- Holds a spray nozzle below and outboard of a drone's motor.
- Datum: centre of the socket's mouth under the motor pod; x outboard, z up.
- Socket: 16.25 mm bore, open downward, 80 mm deep, with an M3 cross screw along x at z = 10.
- Nozzle: its axis crosses the part at x = 77, z = -70, and leans 7 degrees, tip inboard.
- Nozzle holder: 44 mm across, with a 16.25 mm blind bore that reaches 13 mm past the nozzle's axis. The nozzle's M6 stud runs through both.
- The flat spray fan must not turn out of line.
- Nozzle and holder weigh about 100 g; landing shock is 3 g.
- Pesticide mist, daily washing.
- 800 needed each year.

The load is small: 3 N at 77 mm is 0.23 N m, about 1.2 MPa in the tube chosen. Fit and alignment decide the shape.

One 16 x 1.2 mm tube of 6061 fits both 16.25 mm bores. It is bent in the T4 temper on a 32 mm radius, two diameters, then aged to T6, drilled and anodised against the mist.

The upright leg goes 41 mm into the socket. The other leg droops 7 degrees below level, so a nozzle set square to it leans in by the same angle and needs no wedge. It ends 12 mm past the nozzle's axis, 1 mm short of the holder's bore end.

A 3.4 mm cross hole for the socket's screw stops the stalk from turning. A 6.6 mm hole lets the nozzle's stud pin the holder. Both are drilled in one jig after bending, which keeps stalk and holder in line. The nozzle can still turn on its round stud: the fan is set in line before the stud's lock nut is tightened, and only that nut's clamp holds it there.

The part in CadQuery (millimetres):

```python
"""Stalk. The origin lies 111 mm above the centre of the socket's mouth."""

import math

import cadquery as cq

CLEAR = {3: 3.4, 4: 4.5, 5: 5.5, 6: 6.6}
POD_H = 19
SOCKET_L = 92
SOCKET_BOLT = 10
STALK_D, STALK_WALL, STALK_BEND_R, STALK_TOP, STALK_Z, STALK_X = 16, 1.2, 32, -70, -172, 90
STALK_DROOP = 7
NOZZLE_X = 78

STALK_KNEE = cq.Location((0, 0, STALK_Z), (0, 1, 0), STALK_DROOP)
STALK_STUD = cq.Plane(STALK_KNEE * cq.Location((NOZZLE_X, 0, 0)))
STALK_BOLT_Z = SOCKET_BOLT - SOCKET_L - POD_H


def along_arm(distance):
    """The (x, z) of a point on the drooping arm, measured from the knee."""
    x, _, z = (STALK_KNEE * cq.Location((distance, 0, 0))).toTuple()[0]
    return x, z


# distance from the knee to either end of the bend
setback = STALK_BEND_R * math.tan(math.radians(90 - STALK_DROOP) / 2)

path = (
    cq.Workplane("XZ")
    .moveTo(0, STALK_TOP)
    .lineTo(0, STALK_Z + setback)
    .tangentArcPoint(along_arm(setback), relative=False)
    .lineTo(*along_arm(STALK_X))
)

stalk = (
    cq.Workplane("XY", origin=(0, 0, STALK_TOP))
    .circle(STALK_D / 2)
    .circle(STALK_D / 2 - STALK_WALL)
    .sweep(path)
)

bolt = (
    cq.Workplane("YZ", origin=(0, 0, STALK_BOLT_Z))
    .circle(CLEAR[3] / 2)
    .extrude(STALK_D, both=True)
)
stud = cq.Workplane(STALK_STUD).circle(CLEAR[6] / 2).extrude(STALK_D, both=True)

stalk = stalk.cut(bolt).cut(stud)  # the nozzle's stud pins the holder here

result = stalk
```
